Needed: the rod that carries and aims the blade of a drag knife. z = 0 is the front face of the blade's clamping collar; the barrel lies toward −z.

- Blade: 5.5 × 0.63 × 28 mm, heel at z = −8 with its corners chamfered 1.1 mm, its plane on the rod's axis.
- Collar: 8 mm bore, z = −14 to 0. One M4 set screw at z = −10.5 holds the collar, another at z = −4 presses the blade.
- Barrel: 8 mm bores from z = −133 to −122 and from −28 to −16.
- An M5 set screw at z = −127.5, on the same side as the collar's screws, must fix the rod endwise and in angle.
- The handle's end lies at z = −141.5.
- Feed force: 40 N at the blade's tip, in the blade's plane.
- 200 a year.

The blade's seat removes about half the section just where bending is high, so the rod is 42CrMo4, heat treated before cutting. The tip is 28 mm from the groove's rear end: 40 × 28 = 1,120 N mm on about 21 mm³, or 53 MPa counting only the half below the blade.

The bar is ground to 7.96 mm for the barrel's bores and then milled, since with half its tip cut away it would no longer run true in the grinder. It is 136 mm long, which leaves 5.5 mm to the handle.

The groove is 5.6 mm wide, and its floor lies half a blade's thickness below the axis, so the blade's middle plane is on the axis. Its closed end stops the heel at z = −8. Its corners have 1 mm radius, cut with a 2 mm cutter: at 1.6 mm they would meet the heel's 1.1 mm chamfers first, and stop the blade about 0.1 mm or more short. A flat 3.4 mm from the axis takes the collar's own screw.

A notch 5.1 mm long, of the same depth, receives the M5 screw. The screw's grip on its floor holds the rod lengthwise and fixes the blade's direction; its ends, about 0.2 mm clear of the screw's chamfered point, stop the rod if it slips.

The part in CadQuery (millimetres):

```python
"""Drag rod. The lock screw presses on the floor of the notch near its rear end, which holds the rod and aims the blade."""

import cadquery as cq

RUN = 0.04
ROD_D, ROD_TIP_Z, ROD_FLAT, BLADE_WALL = 8, 39, 3.4, 0.9
BLADE_W = 5.5
BLADE_T = 0.63
BLADE_GRIP = 8
COLLAR_L = 14
DRAG_Z = 32.5
DRAG_L = 121
DRAG_ROD_Z = 56.5
DRAG_LOCK_Z = 65


def flat(piece, floor, first, last, width=100):
    """Cuts a flat across the piece, from first to last along z."""
    area = cq.Workplane("XY", origin=(0, floor, first)).box(width, 30, last - first, centered=(True, False, False))
    return piece.cut(area)


def blade_seat(piece):
    """At a rod's tip, z = 0: the flat for the collar, and the groove that holds a 5.5 x 0.63 blade on the axis."""
    piece = flat(piece, ROD_FLAT, -COLLAR_L + 0.5, 1)
    piece = flat(piece, BLADE_WALL, -BLADE_GRIP, 1)
    groove = (
        cq.Workplane("XY", origin=(0, -BLADE_T / 2, 0))
        .box(BLADE_W + 0.1, ROD_D, 2 * BLADE_GRIP, centered=(True, False, True))
        .edges("|Y")
        .fillet(1)  # corners that clear the heel's 1.1 mm chamfers
    )
    return piece.cut(groove)


DRAG_TIP = DRAG_Z + DRAG_L + ROD_TIP_Z

rod = (
    cq.Workplane("XY", origin=(0, 0, DRAG_ROD_Z - DRAG_TIP))
    .circle((ROD_D - RUN) / 2)
    .extrude(DRAG_TIP - DRAG_ROD_Z)
    .faces("<Z")
    .chamfer(0.4)
    .faces(">Z")
    .chamfer(0.3)
)
rod = blade_seat(rod)
rod = flat(rod, ROD_FLAT, DRAG_LOCK_Z - DRAG_TIP - 2.55, DRAG_LOCK_Z - DRAG_TIP + 2.55)

result = rod
```
